Beneath a vibrating motor, two eccentric weights turn at 1,725 rpm where a hand could reach them; this part shuts them in. It mounts on the flat underside of a steel ring, which is the datum. The ring has four M4 threads, evenly spaced on a radius of 82 mm. The weights sweep a radius of 65 mm down to 33 mm below the datum, and the shaft ends at 37 mm. Washers of other fasteners on the ring come in to a radius of 90 mm. To adjust the weights, the user takes the part off and out sideways through an opening 184 mm wide and 130 mm high. It shakes at up to 10 g, and water can drip in. 500 a year are needed.

A round cup without seams suits the swept space, and at 500 a year spinning makes it from one blank on a simple former. I use 1.5 mm DC01 steel, zinc plated.

The inside radius is 71 mm at the floor, 6 mm clear of the weights, and the floor lies 42 mm below the ring, 5 mm under the shaft's end. The wall opens by 2° so that the cup leaves its former, and the floor bend has a 10 mm inside radius for the metal to flow round.

The flange ends at a radius of 88 mm, 2 mm short of the neighbouring washers. At 176 mm across, the cup passes the 184 mm opening. Four 4.5 mm holes take M4 screws; the cup weighs about 0.5 kg, so 10 g puts only 50 N on them. A 6 mm hole in the floor lets water out and is too small for a finger.

CAD program (FreeCAD, mm):

```python
"""Weight guard. A spun cup under the motor ring: no finger reaches the weights, and one that slips stays inside. It comes out by the service opening. z = 0 is the inside of its floor; the flange's top, at z = GUARD_H, lies against the ring's underside."""

import math
import FreeCAD as App
import Part
from FreeCAD import Vector

HANGER_COUNT = 4
HANGER_START = 35
GUARD_R, GUARD_H, GUARD_T, GUARD_DRAFT, GUARD_DRAIN_D = 71, 42, 1.5, 2, 6
GUARD_FLANGE_R = 88
GUARD_FLOOR_BEND_R = 10
GUARD_FLANGE_BEND_R = 3
GUARD_SCREWS = (82, HANGER_COUNT, HANGER_START + 180 / HANGER_COUNT)  # radius, count and start: midway between the hangers, the ring's other fasteners
GUARD_SECTION = [(GUARD_DRAIN_D / 2, 0), (GUARD_R, 0, GUARD_FLOOR_BEND_R),
                 (GUARD_R + GUARD_H * math.tan(math.radians(GUARD_DRAFT)), GUARD_H, GUARD_FLANGE_BEND_R + GUARD_T), (GUARD_FLANGE_R, GUARD_H)]
CLEAR = {4: 4.5, 8: 9, 12: 12.5, 16: 16.5}


def outline(corners):
    """A face in the XZ plane; a corner's third number is its bend radius."""
    points = [Vector(corner[0], 0, corner[1]) for corner in corners]
    edges, ends = [], []
    for before, point, after, corner in zip(points[-1:] + points, points, points[1:] + points[:1], corners):
        if len(corner) < 3:
            ends.append((point, point))
            continue
        radius = corner[2]
        come, go = (point - before).normalize(), (after - point).normalize()
        half = come.getAngle(go) / 2
        start = point - come * (radius * math.tan(half))
        end = point + go * (radius * math.tan(half))
        middle = point + (go - come).normalize() * (radius / math.cos(half) - radius)
        edges.append(Part.Arc(start, middle, end).toShape())
        ends.append((start, end))
    for (_, end), (start, _) in zip(ends, ends[1:] + ends[:1]):
        edges.append(Part.LineSegment(end, start).toShape())
    return Part.Face(Part.Wire(Part.sortEdges(edges)[0]))


def turned(corners):
    """A section revolved about z."""
    return outline(corners).revolve(Vector(0, 0, 0), Vector(0, 0, 1), 360)


drain, floor, flange, rim = (corner[0] for corner in GUARD_SECTION)
out = GUARD_T * math.tan(math.radians(45 - GUARD_DRAFT / 2))
part = turned([*GUARD_SECTION, (rim, GUARD_H - GUARD_T), (flange + out, GUARD_H - GUARD_T, GUARD_FLANGE_BEND_R),
               (floor + out, -GUARD_T, GUARD_FLOOR_BEND_R + GUARD_T), (drain, -GUARD_T)])

screw_r, screw_count, screw_start = GUARD_SCREWS
holes = []
for i in range(screw_count):
    angle = math.radians(screw_start + i * 360 / screw_count)
    base = Vector(screw_r * math.cos(angle), screw_r * math.sin(angle), GUARD_H - 2 * GUARD_T)
    holes.append(Part.makeCylinder(CLEAR[4] / 2, 3 * GUARD_T, base))

result = part.cut(holes)
Part.show(result)
```
